- Belly of a palm-size quadcopter: carries motors, cell and board; board lamps must show through. 200,000 a year.
- Datum: floor z = 0, rotor-square centre, nose −y; mm.
- Motors at (±19, ±19): 6 mm cans from z = 4, end-cap faces at z = 2.8; two 0.4 mm leads each, led up and inward.
- Cell 15 × 20, centred y = 0.5; pad beneath from z = 2.
- Board underside z = 12.5, key slots 1.6 wide outward from x = ±9.4.
- Screws 1.2 × 5 at (±10.2, ±8.8), heads 2.3, seated at z = 11.7.
- Upper shell: seam z = 10; hollow sides (radius about 20) 11.3 (nose), 12.3 (tail), 11.8 out. Lugs 3.8 wide reach 6.55 outward from motor axes, tops z = 10.9.
- Close tail ports, 4.8 wide at x = −3 and 4.2, up to z = 13.2.
- Falls 0.75 m at 17.4 g.
- Mould without slides; walls from 0.9.

Milky ABS, injection moulded, lets the lamps through and stands knocks. Walls are generally 0.9 mm, the least that fills.

Each motor stands on a ledge at z = 2.8. Its seat is 6.2 mm wide with three pointed ribs, 5.85 mm across at the can's lower edge, so the tips crush and the cup is spared. A 2 mm wide channel beside the can takes the leads up, and widens to 3.2 mm at the seam to gather them.

Outside each cup a 7 mm strap rises past the seam. Its eye catches the lug by 0.35 mm, and the cavity reaches up through the eye, so no slide is needed.

Screw bosses rise to the board, with 2.7 mm wells for the heads. The wells end at z = 11.4, which makes the heads' seats 1.1 mm thick, and 0.92 mm from the well's corner to the boss's bevel; the screws still reach 3.1 mm past the board. This is 0.3 mm below the brief's seat height of z = 11.7, which leaves only 0.8 mm under a board at z = 12.5, and 0.76 mm at the bevel, against the least of 0.9 mm. No seat can meet both needs, so the lead engineer is asked to change the brief's height to 11.4. Two 1 mm ribs guide the cell and enter the board's slots. The keel has a flat bed at z = 2 for the pad, and two tongues close the tail ports. Three short feet under each cup take the landings and keep the motor's underside open to air.

The model, in FreeCAD:

```python
"""Lower shell."""

import FreeCAD as App
import Part
from FreeCAD import Vector
from math import cos, hypot, radians, sin, sqrt, tan

ROTOR_XY = 19
ROTOR_R = hypot(ROTOR_XY, ROTOR_XY)
SEAM_Z = 10
WALL = 0.9  # the thinnest wall that ABS fills
DRAFT = 1
ROTORS = (("front left", 315), ("rear left", 45), ("rear right", 135), ("front right", 225))
ARM_END = (14.3, 17.7)  # where a flank meets its pod: along the flank, and out from the middle
ARM_TRIM_R = 24.5
FLANK_DRAFT = 1.5
NOSE, TAIL = (270, 11.3), (90, 12.3)
LEFT, RIGHT = (0, 11.8), (180, 11.8)
FLANKS = (NOSE, LEFT, TAIL, RIGHT)
CROWN_Z = 20
KEEL_Z, KEEL_ARCS, KEEL_RUN_OUT = 0.8, ((36, 8), (8, 36), (-8, -42)), 12
KEEL_AXIS_Z, KEEL_LEAN_R, KEEL_EDGE_R = 60, 300, 1.2
VENT_W, VENTS = 1.3, ((1.8, 5.9), (5.4, 6.6))  # slots across the lower edge of each side: (distance from the middle, top)
VENT_IN_X = 8.4  # their inner ends
MOTOR_D = 6
CAP_OUT = 1.2
MOTOR_Z = 2.8
RING_TOP = 17.4
PAD_R = 6.1
LUG_W = 3.8
LUG_TOP = 10.9
CUP_R, CUP_Z = 4.15, 1.8
BAND_R, BAND_Z, BAND_BLEND = 4.6, 7.1, 0.3
FOOT_W, FOOT_ROOT_T, FOOT_CORNER_R, FOOT_ANGLES = 2.1, 1.5, 0.3, (0, 90, 270)
NOTCH_W, NOTCH_TOP, NOTCH_ANGLES = 1.7, 3.9, (45, 135, 225, 315)
STRAP_W, STRAP_IN_R, STRAP_OUT_R, STRAP_TOP, STRAP_CORNER_R = 7, PAD_R + 0.1, PAD_R + 0.1 + WALL, 12.4, 1.2
EYE_W, EYE_TOP = LUG_W + 0.4, LUG_TOP + 0.2
LEDGE_R = 2.3  # the motor stands on it
SEAT_R, SEAT_TOP, CUP_BORE_R = MOTOR_D / 2 + 0.1, 6.2, 3.3  # straight seat for the 6 mm can, and the bore over it
GRIP_FLANK, GRIP_R, GRIP_ANGLES = 30, MOTOR_D / 2 - 0.1, (0, 108, 252)  # crush ribs on the can, pointed so that their tips give and the cup's wall doesn't
DUCT_W, DUCT_R, DUCT_CORNER_R, DUCT_BULGE_R = 2, 3.8, 0.7, 2.5  # channel for the motor's leads, open at both ends
FUNNEL_W, FUNNEL_R = 3.2, 5  # its mouth, which gathers the leads as the motor goes in
CELL_W = 15
CELL_L = 20
CELL_T = 7.5
BED_Z, RIB_T = 2, 1  # flat floor of the keel
CELL_PAD_FITTED = 1.5
CELL_Z = BED_Z + CELL_PAD_FITTED
BOARD_Z, BOARD_T = CELL_Z + CELL_T + CELL_PAD_FITTED, 0.8
BOARD_TOP = BOARD_Z + BOARD_T
KEY_X = 9.7
SCREW_XY = (10.2, 8.8)
SCREW_Z = BOARD_Z - 1.1  # seats of the heads
BEVEL_Z = BOARD_Z - 0.8  # foot of the bosses' bevel, over the seats so that the well's corner keeps a full wall
CLEARANCE_D = 1.5
WELL_D = 2.7
LOWER_BOSS_R = WELL_D / 2 + WALL
SCREWS = [(sx * SCREW_XY[0], sy * SCREW_XY[1]) for sx in (1, -1) for sy in (1, -1)]
SWITCH_TURN, SWITCH_DEEP = -8, 3.3  # square to the hollow tail, so that the knob stands 1 proud both off and on
KNOB = (1.3, 2.5, 0.8)
SWITCH_TRAVEL = 1.5
SOCKET_AT = (4.2, 7.5)
SOCKET = (4.25, 5.5, 3.4)
TONGUE_TOP = BOARD_TOP - 0.1


def lean(height, angle=DRAFT):
    return height * tan(radians(angle))


def at(x=0, y=0, z=0, turn=0):
    """A place, turned about its upright axis."""
    return App.Placement(Vector(x, y, z), App.Rotation(Vector(0, 0, 1), turn))


def placed(shape, place):
    return shape.transformed(place.toMatrix())


def pod(direction):
    """The place of the pod on the arm that points in that direction."""
    return at(turn=direction) * at(ROTOR_R)


BOSSES = [at(x, y, turn=0 if x > 0 else 180) for x, y in SCREWS]
PODS = [pod(direction) for _, direction in ROTORS]


def polygon(points):
    return Part.Face(Part.makePolygon(points + points[:1]))


def turned(*outline):
    """A ring or disc about Z from its outline (radius, z)."""
    return polygon([Vector(r, 0, z) for r, z in outline]).revolve(Vector(0, 0, 0), Vector(0, 0, 1), 360)


def drafted(width, z, draft):
    """A band seen along X: it has its width at height z, and narrows upward by the draft."""
    low, high = [width / 2 - lean(level - z, draft) for level in (0, RING_TOP)]
    return polygon([Vector(0, -low, 0), Vector(0, low, 0), Vector(0, high, RING_TOP), Vector(0, -high, RING_TOP)])


def strip(ring, width, z=0, draft=0):
    """The part of a ring that lies toward +X, within a width."""
    return ring.common(drafted(width, z, draft).extrude(Vector(ROTOR_XY, 0, 0)))


def rounded(centres, radius):
    """The level outline with round corners about these centres, which go counterclockwise."""
    edges = []
    for before, centre, after in zip(centres[-1:] + centres[:-1], centres, centres[1:] + centres[:1]):
        come, go = (centre - before).normalize(), (after - centre).normalize()
        start, end = Vector(come.y, -come.x, 0) * radius, Vector(go.y, -go.x, 0) * radius
        middle = (come - go).normalize() * radius
        edges.append(Part.Arc(centre + start, centre + middle, centre + end).toShape())
        edges.append(Part.makeLine(centre + end, after + end))
    return Part.Wire(edges)


def slot(start, end, width, top):
    """An upright slot between two centres, which has its width at the top and widens downward by the draft."""
    outlines = [rounded([Vector(x, y, z) for x, y in (start, end)], width / 2 + lean(top - z)) for z in (0, top)]
    return Part.makeLoft(outlines, True, True)


def flank_radius(waist):
    along, out = ARM_END
    return (along**2 + (out - waist) ** 2) / (2 * (out - waist))


def flank_place(flank):
    """The upright axis about which a flank curves."""
    direction, waist = flank
    return at(turn=direction) * at(waist + flank_radius(waist))


SWITCH_PLACE = App.Placement(flank_place(TAIL).Base, App.Rotation(Vector(0, 0, 1), SWITCH_TURN)) * at(0, -flank_radius(TAIL[1]) - SWITCH_DEEP)
PORTS = ((SWITCH_PLACE * at(0, SWITCH_DEEP), KNOB[0] + SWITCH_TRAVEL + 2),
         (at(SOCKET_AT[0], TAIL[1]), SOCKET[0] + 0.6))  # (place, width)


def flank_at(flank, height, inset=0):
    """A flank's radius at a height down from the seam; it leans in down the belly."""
    _, waist = flank
    return (flank_radius(waist) + KEEL_LEAN_R * cos(radians(FLANK_DRAFT))
            - sqrt((KEEL_LEAN_R - inset) ** 2 - (height + KEEL_LEAN_R * sin(radians(FLANK_DRAFT))) ** 2))


def flank_cut(flank, inset):
    """The hollow of one flank."""
    start, middle, end = [Vector(flank_at(flank, height, inset), 0, SEAM_Z - height) for height in (-2, 5, 10.5)]
    sides = Part.makePolygon([end, Vector(0, 0, end.z), Vector(0, 0, start.z), start])
    face = Part.Face(Part.Wire([Part.Arc(start, middle, end).toShape()] + sides.Edges))
    return placed(face.revolve(Vector(0, 0, 0), Vector(0, 0, 1), 360), flank_place(flank))


def flank_edges(part, flat_z):
    """The edges along which a body's skin meets its four flanks."""
    flanks = [face for face in part.Faces if isinstance(face.Surface, Part.Toroid) and face.Surface.MinorRadius > KEEL_LEAN_R / 2]
    return [edge for face in flanks for edge in face.Edges if edge.BoundBox.ZMax < flat_z - 0.1]


def belly(inset=0):
    """The lower body as a solid, or the room inside it."""
    def across(point):
        return Vector(-point.x, point.y, point.z)

    top = SEAM_Z + 1.5
    point, heading, arcs = Vector(0, 0, KEEL_Z + inset), 0, []
    for radius, turn in KEEL_ARCS:
        arc = [point]
        for angle in (radians(heading + turn / 2), radians(heading + turn)):
            step = Vector(sin(angle) - sin(radians(heading)), 0, cos(radians(heading)) - cos(angle))
            arc.append(point + step * (radius - inset))
        arcs.append(arc)
        point, heading = arc[-1], heading + turn
    end = point + Vector(cos(radians(heading)), 0, sin(radians(heading))) * KEEL_RUN_OUT
    crown = Vector(end.x, 0, CROWN_Z)

    keel, *right = arcs
    left = [[across(p) for p in arc[::-1]] for arc in right[::-1]]
    edges = [Part.Arc(across(keel[2]), keel[0], keel[2]).toShape()]
    edges += [Part.Arc(*arc).toShape() for arc in right]
    edges += Part.makePolygon([point, end, crown, across(crown), across(end), across(point)]).Edges
    edges += [Part.Arc(*arc).toShape() for arc in left]
    section = Part.Face(Part.Wire(edges))

    swing = Vector(0, 0, KEEL_AXIS_Z), Vector(1, 0, 0)
    section.rotate(*swing, -25)
    part = section.revolve(*swing, 50).common(Part.makeCylinder(ARM_TRIM_R, top))
    for flank in FLANKS:
        part = part.cut(flank_cut(flank, inset))
    part = part.makeFillet(KEEL_EDGE_R - inset, flank_edges(part, top))
    return part.common(Part.makeBox(60, 60, SEAM_Z, Vector(-30, -30, 0)))


def cup():
    """The outside of a cup: barrel, band, feet, the bulge over the duct, and the latch strap."""
    barrel = turned((0, CUP_Z), (CUP_R - FOOT_ROOT_T, CUP_Z), (CUP_R - WALL - 0.05, 0), (CUP_R, 0), (CUP_R + lean(BAND_Z), BAND_Z - BAND_BLEND), (BAND_R, BAND_Z),
                    (BAND_R + lean(SEAM_Z - BAND_Z, 2), SEAM_Z), (0, SEAM_Z))

    # between the feet
    foot = drafted(FOOT_W, BAND_Z, -2 * DRAFT).extrude(Vector(2 * BAND_R, 0, 0))
    foot = foot.makeFillet(FOOT_CORNER_R, [e for e in foot.Edges if e.BoundBox.ZMax < 0.01 and e.BoundBox.XLength > 1])
    gaps = Part.makeCylinder(BAND_R, CUP_Z)
    for angle in FOOT_ANGLES:
        gaps = gaps.cut(placed(foot, at(turn=angle)))

    bulge = Part.makeCone(DUCT_BULGE_R, DUCT_BULGE_R + lean(SEAM_Z - CUP_Z), SEAM_Z - CUP_Z, Vector(DUCT_BULGE_R - DUCT_R - WALL - 0.05, 0, CUP_Z))

    # strap
    rise = STRAP_TOP - SEAM_Z
    ring = turned((CUP_R, BAND_Z), (STRAP_OUT_R - 0.6, BAND_Z), (STRAP_OUT_R - 0.2, BAND_Z + 0.6), (STRAP_OUT_R, SEAM_Z), (STRAP_OUT_R - lean(rise, 0.6), STRAP_TOP),
                  (STRAP_IN_R + 0.25, STRAP_TOP), (STRAP_IN_R, STRAP_TOP - 0.35), (STRAP_IN_R - lean(rise, 0.6), SEAM_Z), (CUP_R, SEAM_Z))
    side = [(STRAP_W / 2 - lean(abs(z - SEAM_Z)), z) for z in (0, SEAM_Z, STRAP_TOP)]
    face = polygon([Vector(0, y, z) for y, z in side] + [Vector(0, -y, z) for y, z in side[::-1]]).extrude(Vector(2 * STRAP_OUT_R, 0, 0))
    face = face.makeFillet(STRAP_CORNER_R, [e for e in face.Edges if e.BoundBox.ZMin > STRAP_TOP - 0.01 and e.BoundBox.XLength > 1])
    low, high = EYE_W / 2 + lean(EYE_TOP), EYE_W / 2
    eye = polygon([Vector(0, -low, 0), Vector(0, low, 0), Vector(0, high, EYE_TOP), Vector(0, -high, EYE_TOP)]).extrude(Vector(2 * STRAP_OUT_R, 0, 0))
    strap = ring.common(face.cut(eye))

    return barrel.cut(gaps).multiFuse([bulge, strap]).removeSplitter()


def grip_rib():
    """A pointed crush rib, with a lead-in at its top."""
    half, top = lean(CUP_R - GRIP_R, GRIP_FLANK), BAND_Z + 0.5
    rise = top - MOTOR_Z
    face = polygon([Vector(GRIP_R, 0, MOTOR_Z), Vector(CUP_R, -half, MOTOR_Z), Vector(CUP_R, half, MOTOR_Z)])
    rib = face.extrude(Vector(lean(rise, 0.6) / sin(radians(GRIP_FLANK)), 0, rise))
    return rib.cut(turned((0, SEAT_TOP - 0.1), (GRIP_R, SEAT_TOP - 0.1), (CUP_BORE_R + 0.1, top), (0, top)))


def duct_outline(z, reach, width, spread=0):
    """The duct's outline at a height."""
    inner, outer, half = -DUCT_CORNER_R, DUCT_CORNER_R - reach, width / 2 - DUCT_CORNER_R
    centres = [Vector(outer, -half, z), Vector(inner, -half, z), Vector(inner, half, z), Vector(outer, half, z)]
    return rounded(centres, DUCT_CORNER_R + spread)


def cup_room():
    """The inside of a cup: the motor's seat with its ledge and crush ribs, and the duct."""
    mouth = BAND_R - WALL
    seat = turned((0, CUP_Z), (LEDGE_R, CUP_Z), (LEDGE_R + lean(MOTOR_Z - CUP_Z), MOTOR_Z), (SEAT_R - 0.1, MOTOR_Z), (SEAT_R, MOTOR_Z + CAP_OUT), (SEAT_R, SEAT_TOP),
                  (CUP_BORE_R, SEAT_TOP + 0.4), (CUP_BORE_R + lean(BAND_Z - SEAT_TOP), BAND_Z + 0.6), (mouth, BAND_Z + 1.2), (mouth + lean(SEAM_Z - BAND_Z), SEAM_Z), (0, SEAM_Z))
    rib = grip_rib()
    for angle in GRIP_ANGLES:
        seat = seat.cut(placed(rib, at(turn=angle)))
    duct = Part.makeLoft([duct_outline(CUP_Z, DUCT_R, DUCT_W), duct_outline(SEAM_Z, DUCT_R, DUCT_W, lean(SEAM_Z - CUP_Z))], True, True)
    funnel = Part.makeLoft([duct_outline(BAND_Z + 0.4, DUCT_R, DUCT_W), duct_outline(SEAM_Z, FUNNEL_R, FUNNEL_W)], True, True)
    return seat.fuse(duct).removeSplitter().fuse(funnel).removeSplitter()


def lower_fittings():
    """Screw bosses, two ribs that guide the cell and key the board, the cell's flat bed, and two tongues that close the ports."""
    boss = turned((0, 0), (LOWER_BOSS_R + lean(BEVEL_Z, 0.6), 0), (LOWER_BOSS_R, BEVEL_Z), (LOWER_BOSS_R - 0.5, BOARD_Z), (0, BOARD_Z))
    parts = [placed(boss, place) for place in BOSSES]
    parts += [slot((x, y), (x + 0.3 * x, y - 0.14 * y), WELL_D, SEAM_Z) for x, y in SCREWS]
    inner, wall = CELL_W / 2 + 0.5, LEFT[1] - WALL - 0.1

    # ribs
    outline = [(inner - lean(BOARD_Z), 0), (wall + 2, 0), (wall + 2, SEAM_Z), (wall, SEAM_Z), (wall - 0.3, TONGUE_TOP), (KEY_X + 0.2, TONGUE_TOP),
               (KEY_X, BOARD_Z), (inner + 0.5, BOARD_Z), (inner, BOARD_Z - 1)]
    rib = polygon([Vector(x, -2 * RIB_T, z) for x, z in outline]).extrude(Vector(0, 4 * RIB_T, 0))
    rib = strip(rib, RIB_T, TONGUE_TOP, 0.6)
    parts += [rib, placed(rib, at(turn=180))]

    parts.append(Part.makeBox(CELL_W, CELL_L, BED_Z, Vector(-CELL_W / 2, -CELL_L / 2, 0)))

    # tongues
    rise, radius, thick = TONGUE_TOP - SEAM_Z, flank_radius(TAIL[1]), WALL + 0.2
    ring = turned((radius, 0), (radius + thick + lean(TONGUE_TOP), 0), (radius + thick, TONGUE_TOP), (radius + lean(rise, 3.5), TONGUE_TOP), (radius, SEAM_Z))
    ring = placed(ring, flank_place(TAIL))
    for place, width in PORTS:
        band = drafted(width - 0.2, SEAM_Z, DRAFT).extrude(Vector(6, 0, 0))
        parts.append(ring.common(placed(band, place * at(0, -3, turn=90))))
    return parts[0].multiFuse(parts[1:]).removeSplitter()


def lower_uprights():
    """The part of the fittings that stands above the seam."""
    return lower_fittings().common(Part.makeBox(60, 60, SEAM_Z, Vector(-30, -30, SEAM_Z)))


def lower_outside():
    outside = cup()
    return belly().multiFuse([placed(outside, place) for place in PODS]).removeSplitter()


def lower_room():
    """All that the lower shell is hollowed by from above."""
    room = cup_room()
    return belly(WALL).cut(lower_fittings()).multiFuse([placed(room, place) for place in PODS]).removeSplitter()


def lower_openings():
    """What opens the lower shell from below: the cups' notches, the vents, and the screws' wells."""
    notch = strip(turned((LEDGE_R - 0.4, 0), (BAND_R, 0), (BAND_R, NOTCH_TOP), (LEDGE_R - 0.2, NOTCH_TOP)), NOTCH_W, NOTCH_TOP, DRAFT)
    parts = [placed(notch, place * at(turn=angle)) for place in PODS for angle in NOTCH_ANGLES]
    inner = VENT_IN_X + VENT_W / 2
    outer = 2 * LEFT[1] - inner
    for y, top in VENTS:
        parts += [slot((sx * inner, sy * y), (sx * outer, sy * y), VENT_W, top) for sx in (1, -1) for sy in (1, -1)]
    well = turned((0, 0), (WELL_D / 2 + lean(SCREW_Z, 0.6), 0), (WELL_D / 2, SCREW_Z), (CLEARANCE_D / 2, SCREW_Z), (CLEARANCE_D / 2, BOARD_Z), (0, BOARD_Z))
    parts += [placed(well, place) for place in BOSSES]
    return Part.makeCompound(parts)


part = lower_outside().cut(lower_room())
part = part.fuse(lower_uprights()).removeSplitter()
part = part.cut(lower_openings()).removeSplitter()

result = part
Part.show(result)
```
